A lift's gear rack needs a true seat on a welded column that is not true itself. Four equal pads in a row carry it; 240 a year.

Datum: the rack's line of screws, on the face where the rack sits. +y points to the pinion.
- The column's wall, 8 mm steel, lies 20 mm below that face.
- Rack: 1,998 mm long, 29 mm thick, its back at y = -9, its tooth roots at y = 13.
- Its 16 M8 screws stand 125 mm apart, even about the middle, and reach 10 mm into the pad.
- The pinion's tips pass at y = 14.
- A switch flag begins at y = -35.
- Peak force 7.4 kN along the rack and 2.7 kN pushing it away from the pinion; one pad may get all of it.

The push away from the pinion should not rest on screws in clearance holes. Each pad therefore has a shoulder, 4 mm high and 19 mm wide, that stands behind the rack's back. It also sets the rack straight when it is fitted.

I take S235 bar, 40 mm wide, and weld it to the column. Seat and shoulder are milled afterwards, in one set-up along the whole row, so the weld's distortion is cut away.

One bar of 2 m would pull the 8 mm wall into a bow as its seams shrink. Four lengths of 496 mm with 4 mm gaps do so less. Each then takes four of the rack's screws, at 62.5 and 187.5 mm either side of its middle.

Towards the pinion the pad ends 12 mm from the screws, just short of the tooth roots and the passing tips. The M8 threads run through the full 20 mm.

The model, in FreeCAD:

```python
"""Column rack pad. The origin is the middle of its underside, on the column's wall: the rack's line of screws lies at y = 8, its seat at z = 20."""

import FreeCAD as App
import Part
from FreeCAD import Vector

Z = Vector(0, 0, 1)

# RACK_3
hole_height = 9
hole_pitch = 125
screw = 8

PAD_T = 20
PAD_GAP = 4

# COLUMN_RACK_PAD
pitch = 500
width = 40
seat = PAD_T
lip = 4

RACK_PAD_BACK = 12  # from a rack's screws to the edge of its pad under the teeth


def row(length, pitch, y=0, middle=0):
    count = int((length - pitch / 2) // pitch) + 1
    return [(middle + (k - (count - 1) / 2) * pitch, y) for k in range(count)]


def guide_pad(shoulder, holes):
    """One length of a pad, along x; its shoulder stands between two values of y."""
    half = (pitch - PAD_GAP) / 2
    y0, y1 = shoulder
    bar = Part.makeBox(2 * half, width, seat, Vector(-half, -width / 2, 0))
    bar = bar.fuse(Part.makeBox(2 * half, y1 - y0, seat + lip, Vector(-half, y0, 0)))
    bar = bar.removeSplitter()
    drills = [Part.makeCylinder(screw / 2, seat, Vector(x, y, seat), -Z) for x, y in holes]
    return bar.cut(drills)


line = width / 2 - RACK_PAD_BACK

result = guide_pad((-width / 2, line - hole_height), row(pitch, hole_pitch, line))
Part.show(result)
```
